- This rod lifts the specimen stage of a vacuum coater through the chamber's floor. Stroke: 70 mm, at 10 mm/s.
- Datum: the top of the lift carriage, on the rod's axis.
- Carriage: a 6.6 mm hole on the axis and a 3.4 mm hole, 3.5 deep, 6.5 to the right. It doesn't turn, and the stage mustn't turn against it.
- Stage yoke: 12 thick, bore 14, with a 4.5 mm cross hole from the front at mid-thickness.
- Guide: 49 long, with a 20 mm bronze bush at each end and two O-rings of 2.5 cord between them, in 24 mm grooves. The rod enters from below. At the stroke's ends, carriage and yoke meet the bushes.
- Load: the lift screw pushes with up to 160 N, 32 mm behind the axis.
- Above the seals high vacuum and coating, below them room air; greased.
- 300 a year.

The rod is bearing and sealing face in one, so I turn it from stainless steel 304 and polish it. Stainless needs no plating that the seals could wear through, and runs well in greased bronze.

Guide and stroke give the length between carriage and yoke: 49 + 70 = 119 mm. At 19.94 mm across, the rod has 0.06 mm of play in its bushes and squeezes the O-rings to 2.03 mm, by 19%. The last 2.5 mm taper to 18.3, which opens the seals gently as the rod comes up from below.

The off-centre screw bends the rod with 160 × 32 = 5,120 N mm. Over 778 mm³ that is about 7 MPa.

A 13.96 mm spigot centres the yoke, which rests on the shoulder below it. An M4 cross thread takes the screw that holds it. The foot has an M6 thread on the axis and a seat for a 3 mm pin beside it, because one central screw alone would let the stage turn.

CAD program (FreeCAD, mm):

```python
"""Ram."""

import FreeCAD as App
import Part
from FreeCAD import Vector

Y = Vector(0, 1, 0)
Z = Vector(0, 0, 1)
PITCH = {2: 0.4, 3: 0.5, 4: 0.7, 5: 0.8, 6: 1, 8: 1.25, 10: 1.5, 12: 1.75, 16: 2}  # coarse threads
RUN_OUT = 3
PRESS = 0.02  # seats for pins and bushes are reamed so much under

FLOOR = 255
TILT_Z = 318
LIFT_UP = 64
YOKE_TOP = -34
YOKE_T = 12
YOKE_BORE = 14
RAM_D = 20
GUIDE_L = 33
BUSH_T = 5
RAM_CORD = 2.5
CARRIAGE_Z = FLOOR - GUIDE_L - BUSH_T - LIFT_UP
RAM_L = TILT_Z + YOKE_TOP - YOKE_T - CARRIAGE_Z
RAM_PIN = (3, 8)
RAM_PIN_X = 6.5
RAM_PIN_IN = 5


def drill(d, points, way, depth):
    return [Part.makeCylinder(d / 2, depth, point, way) for point in points]


def core(d, pitch=None):
    return round(d - (pitch or PITCH[d]) + 0.001, 1)


def tap(d, points, way, depth, pitch=None, run_out=RUN_OUT):
    """Blind threads, with their core holes drilled further."""
    return drill(d, points, way, depth) + drill(
        core(d, pitch), points, way, depth + run_out * (pitch or PITCH[d])
    )


def turn(profile):
    """Revolves a closed profile of (radius, z) about z."""
    points = [Vector(x, 0, z) for x, z in profile]
    face = Part.Face(Part.makePolygon(points + points[:1]))
    return face.revolve(Vector(0, 0, 0), Z, 360)


r, spigot, top = (RAM_D - 0.06) / 2, YOKE_BORE - 0.04, RAM_L + YOKE_T - 0.5
lead_in = 0.8
part = turn([
    (0, 0),
    (r - lead_in, 0),
    (r, lead_in),
    (r, RAM_L - RAM_CORD),
    (r - 0.8, RAM_L),  # the taper opens the seals
    (spigot / 2, RAM_L),
    (spigot / 2, top - lead_in),
    (spigot / 2 - lead_in, top),
    (0, top),
])

holes = drill(4, [Vector(0, -YOKE_BORE / 2, RAM_L + YOKE_T / 2)], Y, YOKE_BORE)
holes += tap(6, [Vector(0, 0, 0)], Z, 14)
holes += drill(RAM_PIN[0] - PRESS, [Vector(RAM_PIN_X, 0, 0)], Z, RAM_PIN_IN)
for hole in holes:
    part = part.cut(hole)

result = part
Part.show(result)
```
